Eight posts hold the tube bumpers of a 140 kg robot off its end walls; 320 are needed a year.

- One end stands on a flat steel wall 2.66 mm thick. An M8 x 16 screw comes through the wall from inside, on the post's axis.
- The other end meets a bumper tube of 18 mm diameter and 1.5 mm wall, which crosses the post's axis at a right angle. The tube's axis is 64 mm from the wall's outer face. The two are joined for good.
- When the robot is lifted by its bumpers, each post carries 172 N across its axis, at the tube.
- It knocks against posts and kerbs, and stands in rain.

Bright S235 bar of 15 mm needs no turning on its diameter, welds to the tube without care and is cheap at 320 a year. Each post is faced, chamfered and tapped in the lathe, then coped to the tube's 18 mm in a jig. Bare S235 rusts in rain, so posts and tubes are painted once they are welded, with the threads plugged.

The post is 58.5 mm long. The tube's near side lies at 55 mm, so the cope is 3.5 mm deep and hugs nearly the whole width of the bar. That leaves a short, even gap to weld.

Lifting gives 172 N x 64 mm = 11 N m at the wall. There the section is weakest, 14 mm across at the chamfer with an 8 mm thread in it: 11,000 / 241 = 46 MPa, against 235 at yield. The screw pulls with about 11,000 / 7 = 1,600 N, well under its preload. The thread is 18 mm deep, and the screw fills 13 mm of it, over one and a half diameters.

The model, in CadQuery:

```python
"""Bumper post."""

import cadquery as cq

HULL_X = 340
BUMPER_D = 18
BUMPER_X = 404
POST_D = 15
POST_COPE = 5.5

reach = BUMPER_X - HULL_X
bumper = cq.Workplane("XZ", origin=(0, 0, reach)).circle(BUMPER_D / 2).extrude(POST_D, both=True)
post = (
    cq.Workplane("XY")
    .circle(POST_D / 2)
    .extrude(reach - POST_COPE)
    .faces("<Z")
    .edges()
    .chamfer(0.5)
    .cut(bumper)
    .faces("<Z")
    .workplane(origin=(0, 0, 0))
    .hole(8, 18)
)

result = post
```
